The voltage regulator of a vehicle alternator is a circuit board under the rear cover, exposed to dust, spray and vibration. This part holds the board, which is then potted in silicone. Positions are from the board's centre, heights from the mounting posts' tops.

- Board: 50 x 24 x 1.6 mm with 3 mm corners. Only its edge may be supported, and the solder tails beneath must not touch metal.
- Mounting: two earthed posts, 8 mm across, at (32.5, 6) and (-32.5, -6), tapped M4 to 8.5 mm depth. Screws are 10 mm long.
- Heat: three resistors of 0.45 W each, in air of 80 °C or more.
- Room: from 1.5 mm below the post tops, where a thermostat ends, to 12 mm above them. A spinning spacer 20 mm across is centred at (-6, 28). A cover post 9 mm across stands at (-14.6, -20.7).
- Quantity: 20,000 a year.

Liquid silicone needs a tub without holes, and the resistors' 1.35 W needs a way out. An aluminium case gives both, and at 20,000 a year it is die-cast in one piece with its two ears.

The board drops into a pocket with about 0.4 mm round it and rests on a ledge 4 mm up, which overlaps its edge by 0.6 mm. Below it, 2.5 mm remains for the solder tails above a 1.5 mm floor. The case is 10 mm high, so 4.4 mm is left above the board for parts and potting.

Outside it measures 55 x 29 mm at the base. That leaves 3.5 mm to the spinning spacer and nearly 2 mm to the cover post. The walls are 2 mm thick beside the board and 1.5 mm at the rim.

The ears are 2.5 mm thick, so a 10 mm screw enters its post by at most 7.5 mm and does not bottom. Draft is 1.5° on the tub's outside and 3° inside, where the metal shrinks onto the die.

The model, in build123d:

```python
"""Regulator case. The board lies on a ledge, under potting."""

from math import radians, tan
from build123d import *

CLEAR = {3: 3.2, 4: 4.5, 5: 5.5, 6: 6.6}
DRAFT = 1.5
CORE_DRAFT = 3
CAST_EDGE = 0.8
BOARD_SIZE = (50, 24, 1.6)
BOARD_CORNER = 3
CASE_WALL, CASE_FLOOR, CASE_LEDGE, CASE_H = 2, 1.5, 4, 10
CASE_EARS, CASE_EAR_W, CASE_EAR_T = [(32.5, 6), (-32.5, -6)], 9, 2.5
UP = (Align.CENTER, Align.CENTER, Align.MIN)


def lean(height, angle=DRAFT):
    return height * tan(radians(angle))


def drafted(face, start, end, angle=DRAFT):
    """A prism that narrows from z = start to z = end."""
    prism = Solid.extrude(Pos(0, 0, start) * face.face(), (0, 0, end - start))
    return prism.draft(prism.faces().sort_by(Axis.Z)[1:-1], Plane((0, 0, start), z_dir=(0, 0, end - start)), angle)


def board_outline(margin=0):
    with BuildSketch() as sketch:
        RectangleRounded(BOARD_SIZE[0] + 2 * margin, BOARD_SIZE[1] + 2 * margin, BOARD_CORNER + margin)
    return sketch.sketch


with BuildPart() as case:
    add(drafted(board_outline(CASE_WALL + 0.5), 0, CASE_H))
    for x, y in CASE_EARS:
        with BuildSketch(mode=Mode.PRIVATE) as lug:
            SlotCenterPoint((0.8 * x, y), (x, y), CASE_EAR_W)
        add(drafted(lug.sketch, 0, CASE_EAR_T, CORE_DRAFT))
    add([drafted(board_outline(0.7), CASE_H, CASE_LEDGE, CORE_DRAFT), drafted(board_outline(-0.6), CASE_LEDGE, CASE_FLOOR, CORE_DRAFT)], mode=Mode.SUBTRACT)
    fillet(case.faces().filter_by(Plane.XY).sort_by(Axis.Z)[1].edges(), CAST_EDGE)
    with Locations(CASE_EARS):
        Cone(CLEAR[4] / 2, CLEAR[4] / 2 + lean(CASE_EAR_T, CORE_DRAFT), CASE_EAR_T, align=UP, mode=Mode.SUBTRACT)

result = case.part
```
